One sheet of the stator core for a flat brushless motor with its rotor outside. The core is built up to just under the magnets' 10 mm length.

- Seat: a hub of 41.95 mm diameter with one flat 20.45 mm from the axis, which sets the core's angle.
- Rotor: 28 magnets whose inner faces lie on a 60.8 mm circle. Keep a 0.4 mm air gap.
- Winding: 24 coils, one to a tooth, of 0.56 mm wire laid in through the slot mouths. Slot walls receive 0.2 mm of insulation first.
- The field alternates at up to 1,064 Hz, so eddy losses matter.
- Number needed: 42,000 a year, for 1,500 motors.

At 42,000 a year a stamping die pays, and every sheet comes out alike. M270-35A, 0.35 mm thick, limits eddy currents at 1,064 Hz; 28 sheets make 9.8 mm.

The outside is 60 mm, which leaves the 0.4 mm gap. The 42 mm bore has a flat 20.5 mm from the axis, so the sheet fits the hub at one angle only.

Each of the 24 teeth is 3 mm wide. Its flux splits two ways behind the slot, so the back iron needs at least 1.5 mm; it has 2 mm. Shoes 1 mm thick spread the tooth toward the magnets and hold the coil in. The 1.8 mm mouth is still 1.4 mm after insulation, wide enough for 0.56 mm wire. Slot corners have 0.3 mm radii, which help the powder coat cover them and spare the punch.

The part in CadQuery (millimetres):

```python
"""Stator lamination."""

import math
import cadquery as cq

HUB_D = 42
HUB_FLAT = 0.5
STATOR_D = 60
SLOTS = 24
LAMINATION_T = 0.35
BACK_IRON, TOOTH_W, SHOE_T, SLOT_MOUTH, SLOT_FILLET = 2, 3, 1, 1.8, 0.3


def polar(radius, angle):
    return radius * math.cos(math.radians(angle)), radius * math.sin(math.radians(angle))


def stator_slot():
    """The slot between the tooth on +X and the next, open to the air gap."""
    pitch = 360 / SLOTS
    r_in = HUB_D / 2 + BACK_IRON
    r_out = STATOR_D / 2 - SHOE_T
    # angles at which the tooth flank meets the two radii
    a_in = math.degrees(math.asin(TOOTH_W / 2 / r_in))
    a_out = math.degrees(math.asin(TOOTH_W / 2 / r_out))
    mouth = (
        cq.Workplane("XY")
        .center(STATOR_D / 2 - SHOE_T / 2, 0)
        .rect(3 * SHOE_T, SLOT_MOUTH)
        .extrude(LAMINATION_T)
        .rotate((0, 0, 0), (0, 0, 1), pitch / 2)
    )
    return (
        cq.Workplane("XY")
        .moveTo(*polar(r_in, a_in))
        .lineTo(*polar(r_out, a_out))
        .threePointArc(polar(r_out, pitch / 2), polar(r_out, pitch - a_out))
        .lineTo(*polar(r_in, pitch - a_in))
        .threePointArc(polar(r_in, pitch / 2), polar(r_in, a_in))
        .close()
        .extrude(LAMINATION_T)
        .edges("|Z")
        .fillet(SLOT_FILLET)
        .union(mouth)
    )


def stator_bore():
    flat_x = HUB_D / 2 - HUB_FLAT
    flat_y = math.sqrt((HUB_D / 2) ** 2 - flat_x**2)
    return (
        cq.Workplane("XY")
        .moveTo(-flat_x, -flat_y)
        .threePointArc((HUB_D / 2, 0), (-flat_x, flat_y))
        .close()
        .extrude(LAMINATION_T)
    )


slot = stator_slot().val()
slots = (
    cq.Workplane("XY")
    .polarArray(0, 0, 360, SLOTS)
    .eachpoint(lambda loc: slot.moved(loc))
)

result = (
    cq.Workplane("XY")
    .circle(STATOR_D / 2)
    .extrude(LAMINATION_T)
    .cut(stator_bore())
    .cut(slots)
)
```
